Under each wheel of a hanging robot a sprung arm presses a roller up against the rail. Design that arm; we need 800 a year.

Coordinates are x along the rail and y up, from the middle of the bogie base's underside. The base's top is at y = 18.
- Pivot at (16, 28): a bronze bush, 12 mm outside, pressed in over 8 mm.
- Roller at (-21, 44.5): 28 mm in diameter, on an M6 stud 8 mm long. Its middle is 6.5 mm off the arm's side.
- Spring at x = -28, pushing up with 127 N. Its top end, at y = 28, bears on the 1 mm washer of an M4 × 8 screw.
- A 12 mm shaft turns across the arm's path at (0, 39).

The roller gives 151 N back. When the robot is off the rail, the arm must stop by itself at about 3° of upward swing, before it meets the shaft.

Everything lies in one plane, so the arm is a flat profile, laser-cut from 8 mm 6061-T6; bush and stud both want 8 mm. Its holes are drilled in a jig, and the bush's is reamed.

Between pivot and roller the profile dips under the shaft with 1.5 mm of room. At least 11 mm of depth is left there. Bending is slight at that point, because spring and roller nearly balance. The roller's offset twists the arm more: 151 N × 10.5 mm = 1.6 N m, or about 10 MPa.

The spring's seat is cut at y = 29, with an M4 thread up into the plate; the screw's washer also widens the seat beyond 8 mm.

Behind the pivot a tail reaches 17 mm, 0.9 mm above the base. Off the rail it lands there after 3°. By then the saddle has risen 0.8 mm under the shaft and stays clear.

The part in build123d (millimetres):

```python
"""Counter arm. Its x and y are the bogie's x and z. It passes under the cross shaft."""

from build123d import *

RUN_Z = 703  # running face of the lower flange
RAIL_FLANGE = 9.5
BOGIE_Z = 635
BASE_T = 18
WHEEL_D = 38
AXLE_Z = RUN_Z + WHEEL_D / 2 - BOGIE_Z
CROSS_D = 12
GEAR_M = 1
GEAR_TEETH = 48
CROSS_Z = AXLE_Z - GEAR_M * GEAR_TEETH
COUNTER_D = 28
COUNTER_X = -21
COUNTER_Z = RUN_Z - RAIL_FLANGE - COUNTER_D / 2 - BOGIE_Z
ARM_T = 8
ARM_X = 16
ARM_Z = 28
ARM_BOSS = 9
ARM_TAIL, ARM_TAIL_GAP, ARM_SADDLE = 17, 0.9, 1.5  # off the rail the tail stops on the base; the saddle passes so far under the cross shaft
ARM_BUSH = 12
COUNTER_SPRING, COUNTER_SPRING_X, SPRING_POCKET = (1.8, 12, 24), -28, (12.6, 14)  # wire, outside, length under 127 N
END_WASHER = (13, 1)
LEAD_IN = 0.4
Y = Vector(0, 1, 0)
Z = Vector(0, 0, 1)
UP = (Align.CENTER, Align.CENTER, Align.MIN)
CUT = Mode.SUBTRACT


def frame(point, way, x=None):
    """A place whose z points along way."""
    return Plane(Vector(point), x_dir=x, z_dir=way).location


def pins(points, way, d, length, mode=Mode.ADD):
    with Locations(*[frame(p, way) for p in points]):
        Cylinder(d / 2, length, align=UP, mode=mode)


def holes(points, way, d, depth, sink=None, counterbore=None):
    """Holes from the points along way; sink is a countersink's diameter, counterbore a (diameter, depth). A bearing's seat gets a lead-in."""
    pins(points, way, d, depth, CUT)
    if counterbore:
        pins(points, way, *counterbore, CUT)
        d, sink = counterbore[0], counterbore[0] + 2 * LEAD_IN if counterbore[0] > 20 and counterbore[1] > 2 else None
    if sink:
        with Locations(*[frame(p, way) for p in points]):
            Cone(sink / 2, d / 2, (sink - d) / 2, align=UP, mode=CUT)


def outline(points, plane=Plane.XY):
    """A closed sketch through (u, v) or (u, v, corner radius)."""
    with BuildSketch() as shape:
        Polygon(*[p[:2] for p in points], align=None)
        for p in points:
            if len(p) > 2 and p[2]:
                fillet(shape.vertices().sort_by_distance((p[0], p[1], 0))[0], p[2])
    face = shape.faces()[0]
    return plane * (face if face.normal_at().Z > 0 else -face)


SPRING_FLOOR = BASE_T - SPRING_POCKET[1]
SPRING_SEAT = SPRING_FLOOR + COUNTER_SPRING[2] + END_WASHER[1]

foot, top, saddle = BASE_T + ARM_TAIL_GAP, ARM_Z + ARM_BOSS, CROSS_Z - CROSS_D / 2 - ARM_SADDLE
tail, boss, nose, heel = ARM_X + ARM_TAIL, 7, COUNTER_SPRING_X - END_WASHER[0] / 2, COUNTER_SPRING_X + END_WASHER[0] / 2 + 0.5
with BuildPart() as arm:
    extrude(outline([(tail, foot), (tail, foot + 6, 2), (ARM_X + 5, top, 6), (ARM_X - 6, top, 4), (5, saddle, 4), (-8, saddle, 4), (COUNTER_X + boss, top, 4),
                     (COUNTER_X + boss, COUNTER_Z + boss, 6), (COUNTER_X - 6, COUNTER_Z + boss, 6), (nose, COUNTER_Z - 3, 4), (nose, SPRING_SEAT, 1),
                     (heel, SPRING_SEAT, 1), (heel + 8, foot + 2, 4), (ARM_X - 6, foot)]), ARM_T)
    holes([(ARM_X, ARM_Z, 0)], Z, ARM_BUSH, ARM_T)
    holes([(COUNTER_X, COUNTER_Z, 0)], Z, 6, ARM_T)
    holes([(COUNTER_SPRING_X, SPRING_SEAT, ARM_T / 2)], Y, 4, 10)

result = arm.part
```
